The strip closes a robot vacuum's floating bumper from below, guides it and signals a hit. Datum: floor under the robot's centre, front toward −y, mm.

- Bumper: half ring, radius 175 about (0, −2), lower edge at z 23.7. Seven bosses with 1.9 pilot holes on radius 167 about (0, 0), at 0, ±28.5, ±57 and ±82° from the front.
- Chassis floor: z 24 to 27. At (±78, −131.5) it has windows with a 90° V toward the front, whose sides touch a 4.6 circle there. At x ±158.3 it has slots 7 wide, from y −12.05 to −3.95.
- Light barriers over those slots: gap 8 wide, beam at y −6, z 27 to 33.5.
- Cover below the inner edge: its rim is at radius 165 about (0, 0) and z 19.6. Four ribs on it reach z 21.6, at x ±78 from y −133.5 to −124.5 and at x ±158.3 from y −14 to −4.

Travel is 4 back and 2 to each side. Springs push forward with 3 to 5 N; a collision brings 0.18 J. Keep 15 clear of the floor. 100,000 a year.

One moulding does three jobs: it joins the bumper's lower edge, runs in the chassis and breaks the beams. PC-ABS takes the knocks.

The flange is 2 thick and lies 0.3 under the chassis floor. Seven 2.5 holes take 2.2 screws. Outside, an apron continues the bumper's skin at radius 175 down to z 16.5 and ends at about y −20, in faces that lean 20°.

Two 4 mm pegs with coned tips stand in the V windows, so the springs centre the bumper to within 0.4.

Two flags, 3 × 4 and reaching z 33, stop it at the front ends of the slots with 0.05 of play. They reach the beams after 1 of travel, once these stand at y −7. In the 8 mm gap they keep 0.5 when the bumper is fully to one side.

Weak spot: a pure side push surely brings only 1.6 of rearward travel. Beams at y −6 need 2, so unless the bumper also turns, such a hit can stay 0.4 short of them and go unnoticed. Before the chassis is made, its designer must therefore move both light barriers, with their screw bosses and locating holes, 1 forward, which puts the beams at y −7. The flags suit that without a change: a side push then carries them 0.6 past the point where they reach the beams.

CAD program (FreeCAD, mm):

```python
"""Bumper strip. It closes the bumper from below; two pegs centre it, and two flags stop it and trip the switches."""

import math
import FreeCAD as App
import Part
from FreeCAD import Vector

DRAFT = 0.6
SIDES = (1, -1)
SMALL_CLEAR = 2.5
FLOOR_TOP = 27
BUMPER_R = 175
BUMPER_Y = -2
STRIP_UNDER, STRIP_TOP, STRIP_END = 21.7, 23.7, -20
STRIP_SCREW_R, STRIP_SCREW_ANGLES = 167, (-82, -57, -28.5, 0, 28.5, 57, 82)
GUIDE_X, GUIDE_Y, GUIDE_D = 78, -131.5, 4  # the pegs that centre it
FLAG_X, FLAG_Y = 158.3, -10
THICK = STRIP_TOP - STRIP_UNDER


def box(x0, x1, y0, y1, z0, z1):
    return Part.makeBox(x1 - x0, y1 - y0, z1 - z0, Vector(x0, y0, z0))


def disc(r, x=0, y=0):
    """A disc as thick as the strip."""
    return Part.makeCylinder(r, THICK, Vector(x, y, STRIP_UNDER))


def poly(points):
    """A polygon of (radius, height) in the XZ plane; a third number rounds that corner."""
    corners = [Vector(p[0], 0, p[1]) for p in points]
    path, arcs = [], []
    for i, p in enumerate(points):
        c = corners[i]
        if len(p) > 2:
            u = (corners[i - 1] - c).normalize()
            v = (corners[(i + 1) % len(corners)] - c).normalize()
            half = u.getAngle(v) / 2
            reach = p[2] / math.tan(half)
            middle = c + (u + v).normalize() * (p[2] / math.sin(half) - p[2])
            start, end = c + u * reach, c + v * reach
            path.append((start, end))
            arcs.append(Part.Arc(start, middle, end).toShape())
        else:
            path.append((c, c))
            arcs.append(None)
    edges = []
    for i, arc in enumerate(arcs):
        if arc:
            edges.append(arc)
        edges.append(Part.LineSegment(path[i][1], path[(i + 1) % len(path)][0]).toShape())
    return Part.Face(Part.Wire(edges))


def polar(r, angle, x=0, y=0):
    return x + r * math.cos(math.radians(angle)), y + r * math.sin(math.radians(angle))


def slope(height, lean=DRAFT):
    return abs(height) * math.tan(math.radians(lean))


def raised(x0, x1, y0, y1, z0, z1, lean=DRAFT):
    """A rectangle extruded from z0 to z1, its sides leaning in toward z1."""
    wires = []
    for z, d in ((z0, 0), (z1, slope(z1 - z0, lean))):
        wires.append(Part.makePolygon([Vector(x0 + d, y0 + d, z), Vector(x1 - d, y0 + d, z),
                                       Vector(x1 - d, y1 - d, z), Vector(x0 + d, y1 - d, z),
                                       Vector(x0 + d, y0 + d, z)]))
    return Part.makeLoft(wires, True, True)


def pilot(x, y, d, z0, z1):
    """A locating pin with a cone at its tip z1."""
    r, cone = d / 2, z1 - d / 3
    neck = r - slope(cone - z0)
    shank = Part.makeCone(r, neck, cone - z0, Vector(x, y, z0))
    return shank.fuse(Part.makeCone(neck, r / 2, z1 - cone, Vector(x, y, cone)))


STRIP_SCREWS = [polar(STRIP_SCREW_R, a - 90) for a in STRIP_SCREW_ANGLES]

ring = disc(BUMPER_R - 2.2, 0, BUMPER_Y).cut(disc(166.5))
ring = ring.common(box(-200, 200, -200, FLAG_Y + 4, STRIP_UNDER - 1, STRIP_TOP + 1))

tabs = []
for s in SIDES:
    tab = box(s * GUIDE_X - 5, s * GUIDE_X + 5, -152, GUIDE_Y + 8, STRIP_UNDER, STRIP_TOP)
    upright = [e for e in tab.Edges if e.BoundBox.ZLength > THICK / 2]
    tabs.append(tab.makeFillet(2, upright))
    x0, x1 = sorted((s * (FLAG_X - 4), s * 170))
    tabs.append(box(x0, x1, FLAG_Y - 6, FLAG_Y + 4, STRIP_UNDER, STRIP_TOP))

strip = ring.multiFuse(tabs + [disc(3.2, *at) for at in STRIP_SCREWS]).removeSplitter()

profile = poly([(BUMPER_R - 5, STRIP_TOP), (BUMPER_R, STRIP_TOP), (BUMPER_R - 0.3, 19, 4), (BUMPER_R - 2, 16.5), (BUMPER_R - 3.2, 16.5),
                (BUMPER_R - 3.35, STRIP_UNDER, 1), (BUMPER_R - 5, STRIP_UNDER)])
rim = profile.revolve(Vector(0, 0, 0), Vector(0, 0, 1), 360).translated(Vector(0, BUMPER_Y, 0))
rim = rim.common(raised(-200, 200, -200, STRIP_END, STRIP_TOP + 0.1, 16, 20))
strip = strip.fuse(rim).removeSplitter()

pegs = [pilot(s * GUIDE_X, GUIDE_Y, GUIDE_D, STRIP_TOP, FLOOR_TOP + 2) for s in SIDES]
flags = [raised(s * FLAG_X - 1.5, s * FLAG_X + 1.5, FLAG_Y - 2, FLAG_Y + 2, STRIP_TOP, FLOOR_TOP + 6) for s in SIDES]
strip = strip.multiFuse(pegs + flags)
strip = strip.cut([disc(SMALL_CLEAR / 2, *at) for at in STRIP_SCREWS])

result = strip.removeSplitter()
Part.show(result)
```
